Where the encoder cable leaves our motor, a small hood has to cover the opening, seal it to IP55 and take the pull on the cable.

Datum is the hood's foot, centred on its two M2 screws; x runs across the motor, y along the shaft to the rear. The screws stand at x ±11, have 5 mm washers, and their M2 x 12 shanks must enter the wall by about 4 mm. The opening is 9 mm wide and runs from y -3.5, at the encoder cover's rim, to y 3.2. In front of the rim, a 0.6 mm gasket and then the brake housing carry the wall on flush, so the hood can seal there too. Under the foot lies a 1.5 mm rubber gasket that should end at 1.15 mm.

The cable is 4.6 mm thick and must leave rearward. Its rubber bush fits a 6 mm hole in a wall 1.8 mm thick. Inside, the cable wears a crimped ferrule with a flange 7 mm square, which must neither pull through nor turn. Six thin cores need a slack loop behind it. Material near the cores must not feed a flame. 5,000 a year.

A small closed shape with a side hole, wanted 5,000 times a year, suits moulding; flame-retardant PBT with 30 % glass is stiff enough to hold the gasket down.

The hood is 27 mm across, 11 mm along the shaft and 9.7 mm high. Its room is 14.6 by 7.4 mm at the foot and 7.5 mm deep: the 7 mm ferrule flange lies 0.2 mm under the roof, so it can't turn, and the cores have space beside it.

The 6 mm cable hole goes through the rear wall, 2.5 mm off centre and 3.8 mm above the foot. A slide forms it; the rest opens along the height.

Collars 1.15 mm high round the screws limit the gasket's squeeze. The heads sit in open notches 6.4 mm above the foot, which leaves the M2 x 12 screws about 4 mm of thread in the wall.

The part in FreeCAD (millimetres):

```python
"""Encoder hood."""

import math
import FreeCAD as App
import Part
from FreeCAD import Vector

DRAFT, CORE_DRAFT = 1, 3
CLEAR = {2: 2.4, 2.5: 2.9, 3: 3.4, 4: 4.5, 5: 5.5, 6: 6.6}
HOOD_GAP = 1.15
SQUEEZE_STOP_D = 4.6
HOOD = (11, 27, 9.7)
HOOD_CHAMFER = 3
HOOD_WALL = 1.8
HOOD_SCREW_Y = 11
HOOD_SEAT = 6.4
HOOD_CROWN, HOOD_NICK = 1, (1.6, 0.9)
HOOD_ROOM_H = 7.5
BUSH_D = 6
BUSH_AT = (2.5, 3.8)


def lean(height, angle=CORE_DRAFT):
    return height * math.tan(math.radians(angle))


def rounded(centres, radius, z):
    """A closed outline round the corner centres, which run counterclockwise."""
    count = len(centres)
    normals = []
    for i in range(count):
        (x0, y0), (x1, y1) = centres[i], centres[(i + 1) % count]
        normals.append(math.atan2(y1 - y0, x1 - x0) - math.pi / 2)

    def at(i, angle):
        x, y = centres[i % count]
        return Vector(x + radius * math.cos(angle), y + radius * math.sin(angle), z)

    edges = []
    for i in range(count):
        start, end = normals[i - 1], normals[i]
        turn = (end - start) % (2 * math.pi)
        edges.append(Part.Arc(at(i, start), at(i, start + turn / 2), at(i, end)).toShape())
        edges.append(Part.LineSegment(at(i, end), at(i + 1, end)).toShape())
    return Part.Wire(edges)


def drafted(centres, radius, height, angle=DRAFT, z=0):
    """The rounded outline extruded along z, narrowing by the angle (widening, if that is negative)."""
    low = rounded(centres, radius, z)
    high = rounded(centres, radius - lean(height, angle), z + height)
    return Part.makeLoft([low, high], True, True)


def collar(height, d=SQUEEZE_STOP_D):
    """Stands from z = 0 downward through a gasket, round a screw."""
    return Part.makeCone(d / 2 - lean(height), d / 2, height, Vector(0, 0, -height))


def hood_body():
    r = 1
    x, y = HOOD[1] / 2 - r, HOOD[0] / 2 - r
    c = HOOD_CHAMFER - (2 - math.sqrt(2)) * r  # the chamfer between the corner centres
    centres = [(x, c - y), (x, y - c), (x - c, y), (c - x, y),
               (-x, y - c), (-x, c - y), (c - x, -y), (x - c, -y)]
    return drafted(centres, r, HOOD[2])


def hood_room():
    r = 1
    x = (2 * HOOD_SCREW_Y - 7.4) / 2 - r
    y = (HOOD[0] - 2 * HOOD_WALL) / 2 - r
    return drafted([(x, -y), (x, y), (-x, y), (-x, -y)], r, HOOD_ROOM_H)


hood = hood_body()

# its outer face is crowned
left = Vector(-HOOD[1] / 2, -HOOD[0], HOOD[2] - HOOD_CROWN)
middle = Vector(0, -HOOD[0], HOOD[2] - 0.01)
right = Vector(HOOD[1] / 2, -HOOD[0], HOOD[2] - HOOD_CROWN)
right_top = Vector(HOOD[1] / 2, -HOOD[0], HOOD[2] + 1)
left_top = Vector(-HOOD[1] / 2, -HOOD[0], HOOD[2] + 1)
crown = Part.Wire([
    Part.Arc(left, middle, right).toShape(),
    Part.LineSegment(right, right_top).toShape(),
    Part.LineSegment(right_top, left_top).toShape(),
    Part.LineSegment(left_top, left).toShape(),
])
hood = hood.cut(Part.Face(crown).extrude(Vector(0, 2 * HOOD[0], 0)))
top = max(hood.Faces, key=lambda f: f.CenterOfMass.z)
hood = hood.makeFillet(0.6, top.Edges)

# a nick in the middle of its front edge
hood = hood.cut(Part.makeCone(HOOD_NICK[0] / 2, HOOD_NICK[0] / 2 + lean(HOOD_NICK[1]), HOOD_NICK[1],
                              Vector(0, -HOOD[0] / 2, HOOD[2] - HOOD_NICK[1])))
hood = hood.cut(hood_room())

# the screw heads lie in open notches
for x in (-HOOD_SCREW_Y - 2, HOOD_SCREW_Y + 2):
    hood = hood.cut(drafted([(x - 2, 0), (x + 2, 0)], 5.4 / 2, HOOD[2] - HOOD_SEAT, -DRAFT, HOOD_SEAT))

for x in (-HOOD_SCREW_Y, HOOD_SCREW_Y):
    hood = hood.fuse(collar(HOOD_GAP).translated(Vector(x, 0, 0))).removeSplitter()
    hood = hood.cut(Part.makeCone(CLEAR[2] / 2 + lean(HOOD_SEAT, DRAFT), CLEAR[2] / 2, HOOD_SEAT + HOOD_GAP,
                                  Vector(x, 0, -HOOD_GAP)))

# the cable leaves to the rear
hood = hood.cut(Part.makeCylinder(BUSH_D / 2, HOOD[0], Vector(BUSH_AT[0], 0, BUSH_AT[1]), Vector(0, 1, 0)))

result = hood.removeSplitter()
Part.show(result)
```
